This hub carries a field robot's driven wheel on its shaft. Measured outward from the wheel's middle plane, the shaft is 19.95 mm across from a shoulder at -14 to a circlip at +32.2. A bolt with an 8 mm shoulder, 30 long, crosses shaft and hub at +21 and drives the wheel; with it out, the wheel must turn freely on the shaft so that a dead robot can be pushed.

The bought rim's disc lies against the hub at +7. It is 3 mm thick, with a 75 mm centre bore and four M10 bolts on a 115 mm circle. A fixed bearing nose, 64 mm across, ends at -16. Loads are 80 N m at peak, 600 N down and 300 N sideways at the tyre, in mud and rain. The yearly need is 24.

With the bolt out, the hub becomes a plain bearing, so its 20 mm bore is 46 mm long and spans the wheel's middle plane. It runs greased, with 0.05 mm of play on the shaft and 0.2 endways under the circlip.

C45 steel suits the cross bolt. At 80 N m each side of the 29.5 mm nose bears 3.2 kN on 4.75 x 8 mm, or 85 MPa. The nose is 0.5 mm narrower than the bolt's shoulder is long, so the nut tightens on the shoulder and can't pinch the hub.

The flange is 140 x 10 mm, with M10 threads right through it and 12.5 mm from bolt centre to edge. A 74.8 mm pilot centres the rim. Wheel face, pilot, nose and bore are turned in one chucking, which keeps the wheel true.

The model, in OpenSCAD:

```openscad
// Wheel hub. It is greased, and turns on the shaft when the drive bolt is out.
//
// z runs outward along the shaft's axis; the wheel's middle plane lies at z = 110.

$fn = 192;

WHEEL_PCD = 115;
WHEEL_PILOT = 75;
WHEEL_BOLT_D = 10;
WHEEL_BOLTS = 4;
HUB_FROM = 96;
HUB_FACE = 117;
HUB_D = 140;
HUB_T = 10;
HUB_BORE = 20;
HUB_NOSE_FROM = 121;
HUB_NOSE_D = 29.5;
HUB_TO = 142;
DRIVE_BOLT_AT = 131;
DRIVE_BOLT_D = 8;
EDGE = 0.5;  // lead-in chamfer
eps = 0.1;

// Half the section of a turned piece, as [radius, z], from corners [diameter, z] or [diameter, z, chamfer].
function contour(corners) =
    let (n = len(corners), spots = [for (c = corners) [c[0] / 2, c[1]]])
    [for (k = [0 : n - 1])
        each len(corners[k]) > 2
            ? [for (other = [spots[(k + n - 1) % n], spots[(k + 1) % n]])
                spots[k] + corners[k][2] * (other - spots[k]) / norm(other - spots[k])]
            : [spots[k]]];

WHEEL_HUB = contour([
    [HUB_BORE, HUB_FROM, EDGE],
    [40, HUB_FROM, 1],
    [40, HUB_FACE - HUB_T],
    [HUB_D, HUB_FACE - HUB_T, 1],
    [HUB_D, HUB_FACE, 1],
    [WHEEL_PILOT - 0.2, HUB_FACE],
    [WHEEL_PILOT - 0.2, HUB_NOSE_FROM, 1],
    [HUB_NOSE_D, HUB_NOSE_FROM],
    [HUB_NOSE_D, HUB_TO, 1],
    [HUB_BORE, HUB_TO, EDGE]
]);

module wheel_bolt_holes() {
    for (k = [0 : WHEEL_BOLTS - 1])
        rotate([0, 0, 45 + 360 * k / WHEEL_BOLTS])
            translate([WHEEL_PCD / 2, 0, HUB_FACE - HUB_T - eps])
                cylinder(d = WHEEL_BOLT_D, h = HUB_T + 2 * eps);
}

module drive_bolt_hole() {
    translate([0, 0, DRIVE_BOLT_AT])
        rotate([0, 90, 0])
            cylinder(d = DRIVE_BOLT_D + 0.1, h = HUB_NOSE_D + 2, center = true);
}

difference() {
    rotate_extrude() polygon(WHEEL_HUB);
    wheel_bolt_holes();
    drive_bolt_hole();
}
```
